Design the base of a 1U rack unit, 4,000 a year, which carries up to 15 kg and rests on the rack's support rails along both sides. From the middle of its front edge, underside (x right, y back, z up), the cover closes it at x ±220, y 778 and z 42.8 with M3 screws at z 35, every 120 mm from y 45; rack ears take M3 at y 14 and 30, z 21.8; two guide rails stand on M3 posts at x ±110, y 36 to 515, a controller on posts at x 114 and 164, y 604 and 748, and cross-members are welded in at y 10.5 and 546. A drive on side rails, x −86 to 62, slides in from behind with its connector reaching x 84, a supply 81.5 mm wide sits at x −164 with its underside at z 1.6, a 40 mm fan at x 192, z 22.1, and cooling air enters at the front within x ±100. On either side of that a magazine slides out to the front, x ±106 to ±216.

The tray has to carry everything, steer the drive and let air through. I use 1 mm galvanised steel, turret-punched and bent five times; 4,000 a year doesn't pay for a press tool of this size.

Four ribs, 4 mm high, run from y 28 to 520 and stiffen the floor between the cross-members. Two narrow ribs, 2.5 mm high, have their feet 0.2 mm outside the drive's rails and guide it in. Low stubs of the rear wall, up to z 6, make it start in line with them. A 0.6 mm emboss holds up the supply's inner end.

The front wall spans only x ±100.6, which leaves both sides open. Vents are 4.5 mm squares at 5.7 mm pitch. Holes for clinch nuts and posts serve the M3 screws of cover, ears, rails and controller, because 1 mm sheet holds no useful thread. The rim, vents and windows get a 0.2 mm edge break, brushed on the flat sheet before bending. The round holes are punched after the brushing, because clinch nuts and posts need a square edge to grip. The edges of the ribs and of the supply's emboss are formed, not cut, and get no break. A straight break drawn from the emboss's round rim would also run off it and leave a hidden channel inside the floor, 0.4 mm high and 40 mm long, which no tool can make.

CAD program (CadQuery, mm):

```python
"""Base tray."""

import math
import cadquery as cq

HEIGHT = 43.6
HALF = 220
DEPTH = 778
T = 1
COVER_T = 0.8
MID, ROOF, REAR = HEIGHT / 2, HEIGHT - COVER_T, DEPTH - T
M3_CLEAR = 3.4
CLINCH_HOLE = 4.2
EDGE_BREAK = 0.2  # on the rim, vents and windows; round holes stay square
GRID, GRID_PITCH = 4.5, 5.7  # square vent holes
BEAD_W = 2
COVER_SCREWS = range(45, DEPTH, 120)
COVER_SCREW_Z = 35
COVER_PINS = (-45, 45)
REAR_TABS = ((-124, -104), (100, 170))
TAB_SCREWS = (-114, 110, 160)
EAR_SCREWS = (14, 30)
BULKHEAD_Y = 546
FLOOR_RIBS, FLOOR_RIB_Y, FLOOR_RIB_W, FLOOR_RIB_H = (-168, -140, 140, 168), (28, 520), 8, 4
EARTH_STUD = (-175, 595)
BEZEL_X = 100.6
VENT_X = 78.7
PCB_T = 1.6
BEZEL_SCREWS, PANEL_CABLE, PANEL_HOLE = [(x, z) for x in (-60, 60) for z in (12, 36.7)], (50, 15), 8
RAIL_TOP = 8.5
RAIL_SCREWS = [(110, y) for y in (36, 140, 235, 380, 515)]
LEVER_T = 3
LEVER_LIFT = 1
RELEASE_X = 103
LEVER_Z = RAIL_TOP + LEVER_LIFT
RELEASE_Z = LEVER_Z + LEVER_T / 2
DRIVE_X = (-85, 61)
THROAT_SCREWS = [(x, BULKHEAD_Y - 11) for x in (-93, 63.5)]
BAY = (-89, 85)
BAY_KEY_H = 6
THUMBS = (-94.5, 90.5)
THUMB_Z = 10
GUIDE_X, GUIDE_Y, GUIDE_H = (DRIVE_X[0] - 4.7, DRIVE_X[1] + 4.7), (560, 762), 2.5
RIBS = [*[(x, GUIDE_Y, BEAD_W, GUIDE_H) for x in GUIDE_X], *[(x, FLOOR_RIB_Y, FLOOR_RIB_W, FLOOR_RIB_H) for x in FLOOR_RIBS]]
FAN = 40
FAN_HOLE = 16
FAN_X = 192
FAN_Z = 22.1
PLUG_X = 77
SOCKET_Y = 760
SOCKET_HOLES = (-47, -28)
PSU_X = -164
PSU_L = 150
PSU_H = 40.5
PSU_Z = 21.85
INLET_X = -20
PSU_FAN_X = 17
PSU_HOLES, PSU_REST, REST_D = [(x, z) for x in (-36, 36) for z in (-15, 15)], (PSU_X, REAR - PSU_L + 15), 14  # the supply's screw pattern
REST_H = PSU_Z - PSU_H / 2 - T
MAIN_HOLES = [(x, y) for x in (114, 164) for y in (604, 748)]
STANDOFF_H = 6
MAIN_TOP = STANDOFF_H + PCB_T
RJ45_X = 121
USB_X = 143
HEALTH_X = 160
UP = (0, 0, 1)
SIDES = (1, -1)  # right, left
SLEEVES = [*[(s * u, v) for s in SIDES for u, v in RAIL_SCREWS], *[(PLUG_X, SOCKET_Y + v) for v in SOCKET_HOLES]]  # standoffs that take the screws' pressure


def upright(y):
    """A workplane with y up and z toward the front."""
    return cq.Workplane("XZ", origin=(0, y, 0))


def flange(a, b, height, t):
    """A wall bent up along the edge from a to b of a sheet that lies to its left; inner radius t."""
    start = cq.Vector(*a, 0)
    along = cq.Vector(*b, 0) - start
    k = math.sqrt(0.5)
    return (
        cq.Workplane(cq.Plane(start, along.cross(cq.Vector(*UP)), along * -1))
        .moveTo(0, 0)
        .threePointArc((2 * t * k, 2 * t * (1 - k)), (2 * t, 2 * t))
        .lineTo(2 * t, height)
        .lineTo(t, height)
        .lineTo(t, 2 * t)
        .threePointArc((t * k, 2 * t - t * k), (0, t))
        .close()
        .extrude(-along.Length)
    )


def emboss(sheet, foot, h, t):
    """An emboss with walls at 45 degrees on the sketch of its foot."""
    body = foot.faces(">Z").edges().chamfer(h)
    return sheet.union(body).cut(body.translate((0, 0, -t)))


def rib_foot(x, ends, w, h):
    return (
        cq.Workplane(origin=(x, (ends[0] + ends[1]) / 2, 0))
        .rect(w + 2 * h, ends[1] - ends[0] + 2 * h)
        .extrude(T + h)
        .edges("|Z")
        .fillet(h + 0.5)
    )


def grille(x, y, columns, rows):
    return [(x + (i - (columns - 1) / 2) * GRID_PITCH, y + (j - (rows - 1) / 2) * GRID_PITCH) for i in range(columns) for j in range(rows)]


def fan_holes(x, y):
    return [(x + i * FAN_HOLE, y + j * FAN_HOLE) for i in SIDES for j in SIDES]


def discs(plane, points, d):
    return plane.pushPoints(points).circle(d / 2).extrude(T)


def windows(plane, points, w, h):
    """Windows through a wall, with broken edges on both of its faces."""
    flare = (
        cq.Workplane()
        .box(w + 2 * EDGE_BREAK, h + 2 * EDGE_BREAK, 2 * EDGE_BREAK)
        .faces(">Z")
        .edges()
        .chamfer(EDGE_BREAK)
    )
    tool = (
        cq.Workplane()
        .box(w, h, T, centered=(True, True, False))
        .union(flare)
        .union(flare.mirror("XY").translate((0, 0, T)))
        .val()
    )
    return plane.pushPoints(points).eachpoint(lambda loc: tool.moved(loc), True)


def edge_break(a, b):
    """The bar that breaks the edge from a to b."""
    start = cq.Vector(*a)
    along = cq.Vector(*b) - start
    x_dir = (1, 0, 0) if abs(along.z) > 1e-6 else UP
    return cq.Workplane(cq.Plane(start, x_dir, along)).polygon(4, 2 * EDGE_BREAK).extrude(along.Length).val()


def break_along(points):
    return [edge_break(a, b) for a, b in zip(points, points[1:])]


# floor and walls
x, y0, y1 = HALF - 2 * T, 2 * T, DEPTH - 2 * T
bay0, bay1 = DRIVE_X[0] - 1.5, DRIVE_X[1] + 1.5
sheet = (
    cq.Workplane(origin=(0, (y0 + y1) / 2, 0))
    .box(2 * x, y1 - y0, T, centered=(True, True, False))
    .union(flange((x, y0), (x, y1), ROOF - 1, T))
    .union(flange((-x, y1), (-x, y0), ROOF - 1, T))
    .union(flange((-BEZEL_X, y0), (BEZEL_X, y0), ROOF, T))
    .union(flange((x, y1), (bay1, y1), ROOF, T))
    .union(flange((bay0, y1), (-x, y1), ROOF, T))
)

# the stubs that stay under this let the drive start only in line with its ribs
notches = [(*BAY, BAY_KEY_H), *[(a - 1, b + 1, ROOF - 1) for a, b in REAR_TABS]]
for x0, x1, z0 in notches:
    sheet = sheet.cut(upright(DEPTH).center((x0 + x1) / 2, (z0 + ROOF) / 2).rect(x1 - x0, ROOF - z0).extrude(T))

for rib in RIBS:
    sheet = emboss(sheet, rib_foot(*rib), rib[-1], T)
sheet = emboss(sheet, cq.Workplane().moveTo(*PSU_REST).circle(REST_D / 2).extrude(T + REST_H), REST_H, T)

# holes in the floor
sheet = sheet.cut(discs(cq.Workplane(), [EARTH_STUD], 3))
sheet = sheet.cut(discs(cq.Workplane(), [*MAIN_HOLES, *SLEEVES, *THROAT_SCREWS], CLINCH_HOLE))

# holes in the side walls
side_nuts = [(v, z) for row, z in ((EAR_SCREWS, MID), (COVER_SCREWS, COVER_SCREW_Z)) for v in row]
sheet = sheet.cut(cq.Workplane("YZ").pushPoints(side_nuts).circle(CLINCH_HOLE / 2).extrude(HALF + T, both=True))

# holes in the front wall
sheet = (
    sheet.cut(discs(upright(T), [(u, COVER_SCREW_Z) for u in COVER_PINS], CLINCH_HOLE))
    .cut(discs(upright(T), BEZEL_SCREWS, M3_CLEAR))
    .cut(discs(upright(T), [PANEL_CABLE], PANEL_HOLE))
    .cut(windows(upright(T), [*grille(-VENT_X, 22, 5, 6), *grille(VENT_X, 22, 5, 6)], GRID, GRID))
)

# holes in the rear wall
rear_nuts = [(u, z) for row, z in ((THUMBS, THUMB_Z), (TAB_SCREWS, COVER_SCREW_Z)) for u in row]
rear_screws = [*[(PSU_X + u, PSU_Z + v) for u, v in PSU_HOLES], *[(s * RELEASE_X, RELEASE_Z) for s in SIDES]]
fan_vents = [(u, v) for u, v in grille(FAN_X, FAN_Z, 6, 6) if math.hypot(u - FAN_X, v - FAN_Z) < FAN / 2 - 2]
sheet = (
    sheet.cut(discs(upright(DEPTH), [*rear_nuts, *fan_holes(FAN_X, FAN_Z)], CLINCH_HOLE))
    .cut(discs(upright(DEPTH), rear_screws, M3_CLEAR))
    .cut(discs(upright(DEPTH), [(HEALTH_X, MAIN_TOP + 2)], 3))
    .cut(windows(upright(DEPTH), [*fan_vents, *grille(PSU_X + PSU_FAN_X, PSU_Z, 5, 5)], GRID, GRID))
    .cut(windows(upright(DEPTH), [(PSU_X + INLET_X, PSU_Z)], 28, 21))
    .cut(windows(upright(DEPTH), [(RJ45_X, MAIN_TOP + 6.8)], 15, 13))
    .cut(windows(upright(DEPTH), [(USB_X, MAIN_TOP + 3.6)], 15, 7))
)

# free edges of the floor
breaks = []
for z in (0, T):
    breaks += [edge_break((s * BEZEL_X, y0, z), (s * x, y0, z)) for s in SIDES]
    breaks.append(edge_break((bay0, y1, z), (bay1, y1, z)))

# free edges of the walls, from bend to bend
side_outline = [(y0, 2 * T), (y0, ROOF - 1), (y1, ROOF - 1), (y1, 2 * T)]
for u in (HALF - T, HALF):
    for s in SIDES:
        breaks += break_along([(s * u, v, z) for v, z in side_outline])

front_outline = [(-BEZEL_X, 2 * T), (-BEZEL_X, ROOF), (BEZEL_X, ROOF), (BEZEL_X, 2 * T)]
for v in (0, T):
    breaks += break_along([(u, v, z) for u, z in front_outline])

(left0, left1), (right0, right1) = REAR_TABS
rear_outlines = [
    [(bay0, 2 * T), (bay0, BAY_KEY_H), (BAY[0], BAY_KEY_H), (BAY[0], ROOF), (left1 + 1, ROOF),
     (left1 + 1, ROOF - 1), (left0 - 1, ROOF - 1), (left0 - 1, ROOF), (-x, ROOF), (-x, 2 * T)],
    [(bay1, 2 * T), (bay1, BAY_KEY_H), (BAY[1], BAY_KEY_H), (BAY[1], ROOF), (right0 - 1, ROOF),
     (right0 - 1, ROOF - 1), (right1 + 1, ROOF - 1), (right1 + 1, ROOF), (x, ROOF), (x, 2 * T)],
]
for v in (REAR, DEPTH):
    for outline in rear_outlines:
        breaks += break_along([(u, v, z) for u, z in outline])

# the edges of the ribs and of the supply's rest are formed, not cut, and get no break
result = sheet.cut(cq.Workplane().newObject(breaks))
```
